- The part of a car-charging plug's handle where the driver's hand closes to push the plug in and pull it out, often wet or with gloves.
- It covers the handle's hard tail. Sizes in mm, from the shoulder at the tail's front, which is 36 across.
- The tail is a cone, 34.5 across at the shoulder and 33 at its end, 71.4 behind.
- A key on the finger side of the tail is 4 wide and 18 long, and reaches 18.45 from the axis.
- The part comes on from the rear, over the lead. Afterwards a clamp is fitted whose ears begin 74 behind the shoulder and reach 21 from the axis.
- Loads: a pull of up to 75 N along the tail, and the twist of a hand.
- Sun, rain, up to 40 °C.
- Yearly need: 4,000.

A wet hand needs a soft surface that neither slides nor turns on the hard tail. I mould a sleeve in TPE, which is elastic enough to hold itself on without glue.

The bore runs from 33.9 to 32.4 mm, 0.6 less than the tail all along, so the sleeve is stretched as it goes on. It is 72 mm long. If a hard pull shifts it, the clamp's ears stop it after 2 mm.

Against twisting, a slot 4.6 wide and 19 long takes the tail's key. It lies on the finger side, where the sleeve is thickest: 12 mm from the front, 5.6 mm of rubber covers it. On the thumb's side only 1.4 would remain there.

The outside tapers from a radius of 20 mm to 18.5. Below, three swells reach up to 24 mm from the axis, 24 mm apart, and the fingers lie between them. On the thumb's side the wall is 2.3 to 3 mm.

The model, in FreeCAD:

```python
"""Grip. A soft sleeve with finger hollows; its axis is x."""

import math
import FreeCAD as App
import Part
from FreeCAD import Vector

DRAFT = 0.5
TAIL_D = (34.5, 33)
TAIL_KEY = (18, 4, 1.2)
GRIP_L, GRIP_R = 72, (20, 18.5)
GRIP_STRETCH = 0.6
FINGERS = [20, 24, 20.5, 23.5, 20, 22.5, 18.5]  # the grip's reach on the finger side, at even steps


def grip_bore():
    """The grip is stretched over the tail, whose key keeps it from turning."""
    root, end = ((d - GRIP_STRETCH) / 2 for d in TAIL_D)
    bore = Part.makeCone(root, end, GRIP_L, Vector(0, 0, 0), Vector(1, 0, 0))
    depth, width = TAIL_D[0] / 2 + TAIL_KEY[2], TAIL_KEY[1] + 0.6
    length = TAIL_KEY[0] + 1
    profiles = []
    for x in (0, length):
        inset = x * math.tan(math.radians(DRAFT))
        low, high, half = -depth + inset, -inset, width / 2 - inset
        profiles.append(Part.makePolygon([
            Vector(x, low, -half),
            Vector(x, high, -half),
            Vector(x, high, half),
            Vector(x, low, half),
            Vector(x, low, -half),
        ]))
    key = Part.makeLoft(profiles, True, True)
    return bore.fuse(key).removeSplitter()


def grip_skin():
    reaches = [a + (b - a) * part for a, b in zip(FINGERS, FINGERS[1:]) for part in (0, 0.25, 0.75)] + FINGERS[-1:]
    steps, turns = len(reaches) - 1, [math.radians(a) for a in range(90, 450, 30)]
    sections = []
    for k, reach in enumerate(reaches):
        x = GRIP_L * k / steps
        r = GRIP_R[0] + (GRIP_R[1] - GRIP_R[0]) * k / steps
        points = [Vector(x, r * math.cos(a) + (reach - r) * min(math.cos(a), 0) ** 3, r * math.sin(a)) for a in turns]
        curve = Part.BSplineCurve()
        curve.interpolate(points, PeriodicFlag=True)
        sections.append(Part.Wire([curve.toShape()]))
    return Part.makeLoft(sections, True, False, False, 8)


grip = grip_skin().cut(grip_bore())

result = grip
Part.show(result)
```
